Two hydraulic cylinders push the ram of a press brake, and a shaft across the machine has to keep it level. Please design that shaft.

It turns through 35° between two side frames, 3,200 mm apart inside. At each end a bearing plug takes the last 30 mm: 25 of rim and 5 of gap. The plug's spigot reaches 55 mm inward. Two S355 arms, 40 mm thick, sit 1,400 mm either side of the middle, and links join them to the ram at a radius of 420 mm. Hubs and spigots will be machined to suit your section, and must be fixed to it without any play.

The worst case is a 100 kN bend, 500 mm off centre. The arms then push against each other with 100 x 500 / 2,800 = 18 kN, and the ram may tilt by at most 0.8 mm between them.

A motor shelf stands 175 mm behind the axis. Keep the weight down, as the shaft is hoisted in. We need 40 a year.

Stiffness sets the size here, not strength. To hold the tilt to 0.8 mm, the shaft must give at least 18 / 0.8 = 22.5 kN for each millimetre between the arms.

A tube of 220 x 25 mm has a polar moment of 1.48×10⁸ mm⁴. That gives 80,000 x 1.48×10⁸ / (2,800 x 420²) = 24 kN/mm, so the tilt is about 0.75 mm. With 200 x 25 mm it would be 1.0 mm. The shear stress is only 18,000 x 420 x 110 / 1.48×10⁸ = 5.6 N/mm².

A solid bar of the same stiffness would be 197 mm thick and weigh 750 kg; the tube weighs 380 kg. It also has a bore to take the plugs' spigots.

The length is 3,200 - 2 x 30 = 3,140 mm. Seamless hot-finished S355 tube is sawn to it, and needs no other shaping. Arms and plugs are welded on, which leaves no key or clamp to work loose. Their bearing seats can be bored in line afterwards.

The model, in CadQuery:

```python
"""Torque tube."""

import cadquery as cq

BETWEEN_FRAMES = 3200
SIDE_T = 50
SIDE_X = (BETWEEN_FRAMES + SIDE_T) / 2  # middle of a side frame, and the cylinder's axis
SIDE_IN = SIDE_X - SIDE_T / 2
TUBE_D = 220
TUBE_WALL = 25
PLUG_SETBACK = 2
BEARING_SHIM_T = 3
PLUG_RIM = 25
PLUG_X = SIDE_IN - BEARING_SHIM_T - PLUG_SETBACK
TUBE_L = 2 * (PLUG_X - PLUG_RIM)

result = (
    cq.Workplane("XY")
    .circle(TUBE_D / 2)
    .circle(TUBE_D / 2 - TUBE_WALL)
    .extrude(TUBE_L / 2, both=True)
)
```
